An underwater camera column turns on a fixed stem. This part closes the column's top and holds the bearings; 10 a year, fresh water, 45 bar outside.

Heights z are from the tilt axis; angles run from port, 90° aft.

- Column: 54 bore, 60 outside, end face z 157, relieved above z 147.5; M3 radial screws, z 151.5, at 0/90/180°.
- Bearings: two 30203 taper rollers, 40 outside, back to back; cups at z 119.5–130.5 and 132.25–143.25.
- Stem: 22 mm at the seals, shoulder at z 145.5. Two seals 22×32×6 need backing.
- Fixed cap above: underside z 161. Its 5 mm pin, radius 21.5, at 270°, reaches down to z 157.5 and must stop the column just past ±90°.
- Gear carrier below, against z 119: M3 at x ±22.8, y −4; 3 mm dowels at x ±22.8, y 4.

Water presses this part into the column with 4.5 MPa × π × 27² = 10.3 kN. Three M3 screws can't carry that, so a 3 mm flange rests on the column's end face, at about 30 MPa, and the screws only hold the column up and turn it. I turn it from 316, like other wetted steel.

The spigot is sealed by a 2 mm O-ring at z 141, below the screws. Above that it is wider and fills the column's relief, which lets the ring pass the screw holes unhurt.

Between the two cups runs a circlip groove. Each cup bears on the ring from its own side, so one straight 40 mm bore holds both bearings without a machined shoulder. A 2 mm web above the upper bearing backs the seals.

The top face has a curved slot, 5.6 mm wide and 3 mm deep, that lets the pin travel about 94° each way. Threads and dowel holes for the carrier are in the lower end.

The part in CadQuery (millimetres):

```python
"""Pan housing. Its flange puts the water's 10 kN on the column's end, at 30 MPa."""

import math
import cadquery as cq

UP = (0, 0, 1)
SIDES = (-1, 1)
PITCH = {2: 0.4, 2.5: 0.45, 3: 0.5, 4: 0.7, 5: 0.8, 6: 1, 8: 1.25}
SLIP = 0.05
TIGHT, PIN_GRIP = 0.01, 0.02  # the mean interference of a bearing's seat; a pin's hole is reamed this much under
RELIEF = 0.4  # a bore is this much wider, a side, where an O-ring passes screw holes
COLUMN_D = 60
COLUMN_BORE = 54
COLUMN_TOP = 157
PAN_BEARING = (17, 40, 13.25)
PAN_SEAL = (22, 32, 6)
PAN_CLIP, PAN_CLIP_Z, PAN_CLIP_GROOVE_W = (35, 42.5, 1.75), 130.5, 1.85  # DIN 472 40, between the cups: bore, outside, thickness
PAN_BEARING_ZS = (PAN_CLIP_Z - PAN_BEARING[2], PAN_CLIP_Z + PAN_CLIP[2] + PAN_BEARING[2])  # the cones' back faces
PAN_HOUSING_Z = 119
PAN_RING_Z = 141
PAN_SCREW_Z = 151.5
PAN_TOP = 160
PAN_RANGE = 90
STOP_R = 21.5
STOP_SLOT = (5.6, 3)
STOP_OVERRUN = 3
CARRIER_SCREW_AT, CARRIER_DOWEL_AT, CARRIER_DOWEL = (22.8, -4), (22.8, 4), (3, 12)


def bore(at, along, wall):
    """The tool for a hole from "at" along "along", with the half section (radius, depth) of its wall."""
    tool = cq.Workplane("XZ").polyline([(0, 0), *wall]).close().revolve(360, (0, 0, 0), (0, 1, 0))
    return tool.val().moved(cq.Location(cq.Plane(origin=at, normal=along)))


def tapped(at, along, d, length):
    """A tapped hole: blind and drilled three pitches deeper. It has the size d over its thread and the tap drill's size below."""
    core = round(d - PITCH[d] + 0.001, 2 if d < 3 else 1)
    depth = round(length + 3 * PITCH[d], 1)
    return bore(at, along, [(d / 2, 0), (d / 2, length), (core / 2, length), (core / 2, depth), (0, depth + 0.3 * core)])


def pin_hole(at, along, d, depth, grip=PIN_GRIP):
    d = d - grip
    return bore(at, along, [(d / 2, 0), (d / 2, depth), (0, depth + 0.3 * d)])


def polar(r, angle, z=0):
    return r * math.cos(math.radians(angle)), r * math.sin(math.radians(angle)), z


def gland_floor(bore, cord):
    """The floor diameter of an O-ring's groove in a spigot: a fifth of squeeze."""
    return round(bore - 1.6 * cord, 1)


def groove(bore, z, cord):
    """The corners of that groove, in the order in which the section runs."""
    r, floor, half = (bore - SLIP) / 2, gland_floor(bore, cord) / 2, round(0.67 * cord, 2)
    return [(r, z - half), (floor, z - half), (floor, z + half), (r, z + half)]


def step(r, start, flange):
    """The corners of a spigot's wider part, which lies in the bore's relief."""
    return [(r, start), (r + RELIEF, start), (r + RELIEF, flange)]


COLUMN_R = COLUMN_D / 2
PAN_SEAT_R = (PAN_BEARING[1] - 2 * TIGHT) / 2
SPINDLE_SHOULDER = PAN_BEARING_ZS[1]
PAN_SPIGOT_R, PAN_SEAL_Z = (COLUMN_BORE - SLIP) / 2, PAN_TOP - 2 * PAN_SEAL[2]
PAN_SCREW_ANGLES = (0, 90, 180)
PAN_RELIEF_Z, PAN_WEB_R, PAN_WEB_Z = PAN_SCREW_Z - 4, PAN_SEAL[0] / 2 + 1, SPINDLE_SHOULDER + 0.5  # the web backs the seals
PAN_HOUSING_SECTION = [
    (PAN_SEAT_R + 0.3, PAN_HOUSING_Z),
    (PAN_SPIGOT_R - 0.3, PAN_HOUSING_Z),
    (PAN_SPIGOT_R, PAN_HOUSING_Z + 0.8),
    *groove(COLUMN_BORE, PAN_RING_Z, 2),
    *step(PAN_SPIGOT_R, PAN_RELIEF_Z + 0.5, COLUMN_TOP),
    (COLUMN_R, COLUMN_TOP),
    (COLUMN_R, PAN_TOP),
    (PAN_SEAL[1] / 2 + 0.3, PAN_TOP),
    (PAN_SEAL[1] / 2, PAN_TOP - 0.8),
    (PAN_SEAL[1] / 2, PAN_SEAL_Z),
    (PAN_WEB_R, PAN_SEAL_Z),
    (PAN_WEB_R, PAN_WEB_Z),
    (PAN_SEAT_R, PAN_WEB_Z),
    (PAN_SEAT_R, PAN_CLIP_Z + PAN_CLIP_GROOVE_W),
    (PAN_CLIP[1] / 2, PAN_CLIP_Z + PAN_CLIP_GROOVE_W),
    (PAN_CLIP[1] / 2, PAN_CLIP_Z),
    (PAN_SEAT_R, PAN_CLIP_Z),
    (PAN_SEAT_R, PAN_HOUSING_Z + 0.5),
]
CARRIER_SCREW_ATS, CARRIER_DOWEL_ATS = [[(s * x, y) for s in SIDES] for x, y in (CARRIER_SCREW_AT, CARRIER_DOWEL_AT)]
PAN_HOUSING_HOLES = [
    *[tapped((x, y, PAN_HOUSING_Z), UP, 3, 6.5) for x, y in CARRIER_SCREW_ATS],
    *[pin_hole((x, y, PAN_HOUSING_Z), UP, CARRIER_DOWEL[0], CARRIER_DOWEL[1] / 2 + 1) for x, y in CARRIER_DOWEL_ATS],
    *[tapped(polar(PAN_SPIGOT_R + RELIEF, a, PAN_SCREW_Z), polar(-1, a), 3, 6.5) for a in PAN_SCREW_ANGLES],
]


def stop_slot():
    """The way of the spindle's stop pin: it saves the wires when the column is turned by hand."""
    half = PAN_RANGE + STOP_OVERRUN
    start, end = 270 - half, 270 + half
    inner, outer = STOP_R - STOP_SLOT[0] / 2, STOP_R + STOP_SLOT[0] / 2
    return (
        cq.Workplane("XY", origin=(0, 0, PAN_TOP))
        .moveTo(*polar(outer, start)[:2])
        .threePointArc((0, -outer), polar(outer, end)[:2])
        .tangentArcPoint(polar(inner, end)[:2], relative=False)
        .threePointArc((0, -inner), polar(inner, start)[:2])
        .tangentArcPoint(polar(outer, start)[:2], relative=False)
        .close()
        .extrude(-STOP_SLOT[1])
    )


result = (
    cq.Workplane("XZ")
    .polyline(PAN_HOUSING_SECTION)
    .close()
    .revolve(360, (0, 0, 0), (0, 1, 0))
    .cut(stop_slot())
)
for hole in PAN_HOUSING_HOLES:
    result = result.cut(cq.Workplane(obj=hole))
```
